- Shuts dust and hair out of the belt and gear drive of a floor brush, and supports one end of a pin.
- Datum: the brush's axis, in the plane of the open case's rim; x forward, y up.
- Rim corners: (−55, −4.5) R11, (−30, −4.5), (−25, −13) R2.5, (23.5, −13), (29.6, −8.7), (29.6, 12) R6, (19, 28.5) R4, (−55, 28.5) R11.
- Posts for 2.2 mm screws at (−51.8, 11), (23.8, 5) and (1, 25.3).
- A 2.5 mm steel pin at (−8.2, 10.9) stands 2.3 mm proud of the rim. The belt pulls its end with up to 20 N.
- A pulley of 24 mm over its belt turns on that pin, 0.3 mm below the rim. It has a gate stub at radius 9.5.
- The brush's gear lies 8.4 mm below the rim and is free to slide out of its bush.
- 4.8 mm of room outside the rim.
- 60,000 a year.

A flat ABS plate of 1.8 mm, cut to the rim's outline, closes the case with three screws. Three features do the rest.

A boss, 5.6 mm thick and 3.8 mm high outside the rim, takes the pin's end in a 2.56 mm hole. The pin is then held at both ends, and 20 N on 2.5 × 2.3 mm is only 3.5 MPa.

A rib reaches 8.25 mm into the case and ends 0.15 mm short of the brush's gear, so the gear can't wander out of its bush. The pulley covers part of that gear, so the rib stands on the side away from the pin, about 2 mm clear of the belt.

A ring groove 0.5 mm deep gives the pulley's gate stub room to pass. The plate is moulded without slides and gated at its upper edge.

CAD program (OpenSCAD, mm):

```openscad
// Drive cover. x runs forward, y up and z into the case; the axis of the brush (the roller) lies at x 24, y 19, and the case's rim at z -90.2.

$fn = 96;
EPS = 0.01;

DRAFT = 0.6;
SMALL_CLEAR = 2.5;
PIN = 2.5;
PULLEY_GATE = 9.5;
VESTIGE = 0.5;
MODULE = 0.8;
PINION = 10;
FACE = 4.5;
ROLLER_Y = 24;
ROLLER_Z = 19;
ROLLER_GEAR = 24;
IDLER_ANGLE = 127;
ROLLER_STAGE = MODULE * (PINION + ROLLER_GEAR) / 2;
IDLER = polar(ROLLER_STAGE, IDLER_ANGLE, ROLLER_Y, ROLLER_Z);
DECK_ENDS = [-75, 93.9];
DECK_FOOT = 6;
GUARD_FOOT = 4;
GUARD_Y = [-12, 53.6];
RAMP_FOOT = 44.6;
RAMP = 35;
DRIVE_COVER_SCREWS = [[-27.8, 30], [47.8, 24], [25, 44.3]];

DRIVE_WALL = DECK_ENDS[0] - 2;
DRIVE_RIM = DECK_ENDS[0] - 15.2;
IDLER_FOOT = DECK_ENDS[0] - 17.5;
COVER = 1.8;  // thickness of the plate


function polar(r, angle, x = 0, y = 0) = [x + r * cos(angle), y + r * sin(angle)];

function unit(v) = v / norm(v);

// The arc of radius r that rounds the outer corner p between its neighbours a and b.
function arc(a, p, b, r, steps = 24) =
    let (
        u = unit(a - p),
        v = unit(b - p),
        half = acos(u * v) / 2,
        centre = p + unit(u + v) * r / sin(half),
        start = p + u * r / tan(half) - centre,
        from = atan2(start.y, start.x)
    )
    [for (k = [0:steps]) polar(r, from + (180 - 2 * half) * k / steps, centre.x, centre.y)];

// A face through corners [x, y] or [x, y, radius], anticlockwise.
module poly(corners) {
    n = len(corners);
    points = [for (c = corners) [c.x, c.y]];
    polygon([
        for (k = [0:n - 1])
            each len(corners[k]) > 2
                ? arc(points[(k + n - 1) % n], points[k], points[(k + 1) % n], corners[k][2])
                : [points[k]]
    ]);
}

// A round boss or hole of diameter d at z0; it narrows towards z1 by the draft.
module rod(at, d, z0, z1, draft = 0) {
    height = abs(z1 - z0);
    translate([at.x, at.y, z0])
        mirror([0, 0, z1 < z0 ? 1 : 0])
            cylinder(h = height, r1 = d / 2, r2 = d / 2 - height * tan(draft));
}

module gate_groove(at, radius, face) {
    translate([at.x, at.y, 0])
        rotate_extrude()
            polygon([
                [radius - 1.4, face + EPS],
                [radius - 1.4, face],
                [radius - 1.3, face - VESTIGE],
                [radius + 1.3, face - VESTIGE],
                [radius + 1.4, face],
                [radius + 1.4, face + EPS]
            ]);
}

// The height of the slope at the rim's lower front; y counts forward here.
function ramp(y) = GUARD_FOOT + (y - RAMP_FOOT) * tan(RAMP);

module drive_outline() {
    front = GUARD_Y[1];
    poly([
        [-31, 14.5, 11],
        [-6, 14.5],
        [-1, DECK_FOOT, 2.5],
        [RAMP_FOOT + (DECK_FOOT - GUARD_FOOT) / tan(RAMP), DECK_FOOT],
        [front, ramp(front)],
        [front, 31, 6],
        [43, 47.5, 4],
        [-31, 47.5, 11]
    ]);
}

// keeps the roller gear in its bush
module rib() {
    hull()
        for (r = [1.6, 4.6])
            rod(polar(r, IDLER_ANGLE + 180, ROLLER_Y, ROLLER_Z), 1.8,
                DRIVE_RIM - EPS, DRIVE_WALL - FACE - 0.45, DRAFT);
}

module drive_cover() {
    difference() {
        union() {
            translate([0, 0, DRIVE_RIM - COVER])
                linear_extrude(height = COVER)
                    drive_outline();
            rod(IDLER, 5.6, DRIVE_RIM - COVER + EPS, IDLER_FOOT - 1.5, 1);
            rib();
        }
        gate_groove(IDLER, PULLEY_GATE, DRIVE_RIM);
        rod(IDLER, PIN + 0.06, DRIVE_RIM + EPS, IDLER_FOOT - 0.3);
        for (p = DRIVE_COVER_SCREWS)
            rod(p, SMALL_CLEAR, DRIVE_RIM + EPS, DRIVE_RIM - 2);
    }
}

drive_cover();
```
